On top of an upright plate, 190 mm wide and 8 mm thick, this part gives the moving end of a cable chain a level place to stand. Take the upright's rear face as zero, with the chain running forward. The chain's end link is 178 mm wide; its pivot lies 83 mm forward and its rounded nose ends at 115 mm. The link's 6 mm floor has three holes for M5 × 12 screws, 28 mm forward, at the middle and 42 mm to each side. Two ribs, welded underneath, brace it from the upright's front. With its cables, the chain weighs up to 200 N and pulls with 50 N along the track when the carriage brakes hard; its stiff, unsupported run adds a moment of up to 80 N m. The screws must go in from above, with no nut to hold below. 60 a year are made.

The end link should lie flat along its whole length, so the shelf runs past its nose. It is an S235 plate, 190 × 128 × 8 mm. It starts at the upright's rear face, rests on the upright's top edge and ends 13 mm beyond the nose. The width matches the upright and leaves 6 mm on each side of the link.

Three M5 threads are tapped straight into the plate, which answers the wish for no nuts. An M5 × 12 screw passes the link's 6 mm floor and enters 6 mm into the 8 mm plate, so its tip does not stand out below.

Even without the ribs, 200 N at the pivot, 75 mm in front of the upright, and the run's 80 N m bend a section of 190 × 8²/6 = 2,030 mm³ to 47 MPa. The blank is laser cut, tapped, and painted after welding.

CAD program (CadQuery, mm):

```python
"""Bracket shelf. From the post's back face toward the loop."""

import math
import cadquery as cq

CARRIAGE_Y = 3250
DECK_L = 1000
LINK_PITCH = 70
LOOP_Y = 1135
LINK_ANGLES = [170 - 20 * k for k in range(9)] + [0.75] * 21 + [0]  # loop, then upper run
PINS = [(0, 0)]  # Y and Z from the foot of the loop
for slope in map(math.radians, LINK_ANGLES):
    PINS.append((PINS[-1][0] + LINK_PITCH * math.cos(slope), PINS[-1][1] + LINK_PITCH * math.sin(slope)))
END_LINK_HOLES = [(x, 55) for x in (-42, 0, 42)]
MOVING_PIN_Y = LOOP_Y + PINS[-1][0]
POST_W = 190
POST_T = 8
SHELF_L = 128
POST_Y = CARRIAGE_Y - DECK_L / 2

shelf = (
    cq.Workplane("XY", origin=(0, -SHELF_L, 0))
    .box(POST_W, SHELF_L, POST_T, centered=(True, False, False))
    .faces(">Z")
    .workplane(origin=(0, MOVING_PIN_Y - POST_Y - POST_T, 0))
    .pushPoints(END_LINK_HOLES)
    .hole(5)
)

result = shelf
```
